- Anchors the fixed end of a tension spring. The spring pulls the detent lever that centres a wafer aligner's turntable.
- Datum: a milled pad on the cast-iron base, with an M10 thread right through its 12 mm thickness.
- The spring hooks on a bought grooved pin, 3 mm diameter and 16 mm long, standing upright on the thread's axis. The pin's neck is 68.5 mm above the pad and 2.5 mm below the pin's upper end.
- The spring is 8 mm across and leaves the neck horizontally. Its coils begin 1.5 mm from the pin's axis.
- Steady pull: 30 N.
- Clean room at 20 to 22 °C; no rust or flaking coating.
- 40 a year.

The pin must stand on the thread's axis and resist 30 N almost 70 mm above the base. A single turned post does this, and stainless steel needs no coating.

The spring's underside is 68.5 − 4 = 64.5 mm above the pad, and its first coils pass over the post. I stop the 18 mm diameter body at 63 mm, which leaves 1.5 mm. The pin's lower end is at 55 mm, so 8 mm of it is pressed in. The hole runs 1 mm deeper than the pin and is 3 mm H9 (3.000 to 3.025 mm). A grooved pin grips by its swelled grooves and takes a hole of its nominal size; one of 2.98 mm would be 0.02 mm too tight, and forcing the pin into it may crush its neck.

The M10 stud is 11 mm long and stays inside the 12 mm thread. Its weakest section is the 7.75 mm relief under the shoulder. Even with no help from the clamped shoulder, 30 N × 71 mm bends it to only about 47 MPa. Two flats, 15 mm across, take a spanner at the top.

The model, in OpenSCAD:

```openscad
// Spring pillar.

$fn = 96;

PAD_Z = 32; // machined pads on the floor of the base
GEAR_Z = 106;
GEAR_W = 8;
ANCHOR_D = 3;
ANCHOR_L = 16;
ANCHOR_NECK = 2.5;
SPRING_PILLAR_H = 63;
ANCHOR_Z = GEAR_Z + GEAR_W + 2 * ANCHOR_NECK - ANCHOR_L - PAD_Z; // top of the anchor pin, above the foot of the pillar

STUD_D = 10;
STUD_L = 11;
PITCH = 1.5;
RELIEF_L = 2.5;
LEAD_IN = 1;
PILLAR_D = 18;
FLATS = 15; // across the flats
FLATS_H = 10;
eps = 0.01;

// Stands on an M10 stud, with two flats for the spanner.
module pillar(height) {
    stud_r = STUD_D / 2;
    // The groove in which the outside thread runs out.
    relief_r = (STUD_D - 1.5 * PITCH) / 2;

    difference() {
        rotate_extrude()
            polygon([
                [0, -STUD_L],
                [stud_r - LEAD_IN, -STUD_L],
                [stud_r, -STUD_L + LEAD_IN],
                [stud_r, -RELIEF_L],
                [relief_r, -RELIEF_L],
                [relief_r, 0],
                [PILLAR_D / 2, 0],
                [PILLAR_D / 2, height],
                [0, height]
            ]);

        for (s = [0, 1])
            mirror([s, 0, 0])
                translate([FLATS / 2, -10, height - FLATS_H])
                    cube([2.5, 20, FLATS_H + eps]);
    }
}

difference() {
    pillar(SPRING_PILLAR_H);

    translate([0, 0, ANCHOR_Z - ANCHOR_L - 1])
        cylinder(d = ANCHOR_D, h = ANCHOR_L + 1); // H9; the pin grips by its swelled grooves
}
```
